- The part is the rotating sleeve that holds a removable surgical needle. Heights in mm from the gear case's underside.
- Two ball bearings, 7 × 11 × 3, sit at 0.7 to 3.7 and 11.5 to 14.5. Their inner rings are 8.3 mm across. The upper one takes the thrust.
- A gear with a 7 mm bore sits from 3.9 to 8.9, with an M1.6 set screw at 7.5.
- A ring magnet, 12 × 7 × 2, must sit level with a sensor at 9.8.
- The needle's shank, 4.97 mm across, slides up through it from below. The shank's flange is 7 mm across, lies from -0.6 to 0.2 and has a flat 2.59 mm from the axis. It must seat one way only and be driven without a screw.
- Loads: 30 N upward, 70 mN m.
- A fixed bush starts at 14.7. Five a year.

Bearings and shank leave a thin sleeve: 6.99 mm outside, 5 mm inside, a wall of 1 mm. It is turned from stainless 316, with the bore and both bearing seats cut in one chucking so that the needle runs true.

A collar 8.2 mm across and 0.5 mm thick carries the 30 N into the upper bearing, and touches only its inner ring. The magnet lies against the collar's underside, from 9 to 11 mm, level with the sensor.

At the lower end most of the rim is milled away, up to a height of 0.2 mm. What stays is a lug beyond 2.6 mm from the axis, and the shank's flat lies against it. At 70 mN m the lug's edge takes about 70 / 2.35 = 30 N.

A flat 2 mm high at 7.5 mm gives the gear's set screw its seat, and leaves 0.7 mm of wall there. The sleeve ends at 14.4 mm, clear of the bush.

The model, in CadQuery:

```python
"""Needle hub. The sleeve that stays in the gear case. Heights from the gear case's underside."""

import cadquery as cq

EDGE = 0.3
MR117 = (7, 11, 3)
SEAT_PLAY = 0.01
CAVITY_H = 11.5
TURN_GEAR_H = 4.1
TURN_SCREW = 3.4
HUB_D = MR117[0]
HUB_BORE = 5
HUB_FROM = 0.2
HUB_TO = 14.4
HUB_FLAT = 3.2
FLAT_W = 2
HUB_COLLAR_D = 8.2
HUB_COLLAR_H = 11
SHANK_FROM = -0.6
KEY_X = 2.6  # the flange's flat lies against a lug of the hub: the needle seats one way only, and no screw drives it


def turned(points):
    """A body of revolution about z, from its half section (radius, z)."""
    return cq.Workplane("XZ").polyline(points).close().revolve(360, (0, 0, 0), (0, 1, 0))


def flat(distance, z0, z1):
    """What a cutter takes off a shaft for a set screw's flat, which faces +x."""
    return cq.Workplane("XY", origin=(distance, 0, z0)).box(3, 8, z1 - z0, centered=(False, True, False))


HUB_SCREW_H = TURN_GEAR_H + TURN_SCREW

seat, bore = (HUB_D - SEAT_PLAY) / 2, HUB_BORE / 2
hub = turned([(bore + EDGE, SHANK_FROM), (seat - EDGE, SHANK_FROM), (seat, SHANK_FROM + EDGE), (seat, HUB_COLLAR_H), (HUB_COLLAR_D / 2, HUB_COLLAR_H), (HUB_COLLAR_D / 2, CAVITY_H),
              (seat, CAVITY_H), (seat, HUB_TO - EDGE), (seat - EDGE, HUB_TO), (bore, HUB_TO), (bore, SHANK_FROM + EDGE)])
hub = hub.cut(
    cq.Workplane("XY", origin=(KEY_X - HUB_D, 0, SHANK_FROM))
    .box(HUB_D, HUB_D, HUB_FROM - SHANK_FROM, centered=(False, True, False))
)  # leaves the lug
hub = hub.cut(flat(HUB_FLAT, HUB_SCREW_H - FLAT_W / 2, HUB_SCREW_H + FLAT_W / 2))

result = hub
```
